Four of these hold an aircraft engine to its mounting plate, 58 mm away from the engine's front housing, at ±74 and ±112 mm from the shaft's axis. Both neighbours offer a 12 mm locating hole at each place, 7 mm deep in the housing and right through the 20 mm plate, and an M8 screw comes through from each far side. The plate also holds a generator's stator, whose air gap round the rotor on the shaft is only 0.6 mm. Launch pulls each with about 1.7 kN and touchdown pushes it sideways with about 1 kN. A running belt passes 17 mm from the nearest pillar's axis. Make 24 a year for a hot, oily engine bay.

The pillar is both a strut and a locator, because the generator's 0.6 mm gap depends on where the plate sits. I turn it from 6061-T6 bar with a spigot at each end, 11.94 mm across and 6 mm long. In a 12 mm hole each spigot can shift 0.03 mm, so both ends together use a tenth of the gap.

The body is 26 mm across and 58 mm between its shoulders. That leaves 4 mm to the belt and gives broad seats for the screws to clamp. Sideways, 1,000 N × 29 mm on about 1,700 mm³ is only 17 MPa; the width is there for the seats and for stiffness.

Each end is tapped M8, 22 mm deep, a long thread for aluminium. The holes stay separate, with solid metal between them.

The part in build123d (millimetres):

```python
"""Mount pillar."""

from build123d import *

Z = Vector(0, 0, 1)
LOW = (Align.CENTER, Align.CENTER, Align.MIN)
PITCH = {3: 0.5, 4: 0.7, 5: 0.8, 6: 1, 8: 1.25, 10: 1.5, 12: 1.75, 14: 1.5, 20: 1.5, 24: 2, 32: 1.5}
SIDE_T = 38
PILLAR_SPIGOT = (12, 6)  # at both ends, to centre the generator's stator on the shaft
MOUNT_Z = (-116, -96)


def on(point, out=Z, across=None):
    """A place whose z points out of the face."""
    return Location(Plane(Vector(point), x_dir=across, z_dir=out))


def flat(points):
    return Face(Wire.make_polygon([Vector(p) for p in points]))


def turned(points, edge=0.5):
    """Half the section of a turned piece from (radius, z), anticlockwise, with its outside corners chamfered; (radius, z, 0) stays sharp."""
    out = []
    for a, b, c in zip(points[-1:] + points[:-1], points, points[1:] + points[:1]):
        u, v, sharp, b = Vector(b) - Vector(a), Vector(c) - Vector(b), len(b) > 2, Vector(b)
        broken = edge and not sharp and b.X > 0 and u.normalized().cross(v.normalized()).Z > 0.99 and min(u.length, v.length) > 2.2 * edge
        out += [b - u.normalized() * edge, b + v.normalized() * edge] if broken else [b]
    return Plane.XZ * flat(out)


def drill(points, out, diameter, depth, pointed=False):
    with Locations(*(on(p, out) for p in points)):
        Cylinder(diameter / 2, depth, align=(Align.CENTER, Align.CENTER, Align.MAX), mode=Mode.SUBTRACT)
    if pointed:
        with Locations(*(on(Vector(p) - out * depth, -out) for p in points)):
            Cone(diameter / 2, 0, 0.3 * diameter, align=LOW, mode=Mode.SUBTRACT)


def tap(points, out, size, depth):
    """A blind thread, with the pilot hole three pitches deeper."""
    drill(points, out, size, depth)
    drill(points, out, round(size - PITCH[size] + 0.01, 1), depth + 3 * PITCH[size])


PILLAR_L = -SIDE_T - MOUNT_Z[1]

r, high = PILLAR_SPIGOT[0] / 2 - 0.03, PILLAR_SPIGOT[1]
with BuildPart() as part:
    revolve(turned([(0, -high), (r, -high), (r, 0), (13, 0), (13, PILLAR_L), (r, PILLAR_L), (r, PILLAR_L + high), (0, PILLAR_L + high)]), Axis.Z)
    tap([(0, 0, PILLAR_L + high)], Z, 8, 22)
    tap([(0, 0, -high)], -Z, 8, 22)

result = part.part
```
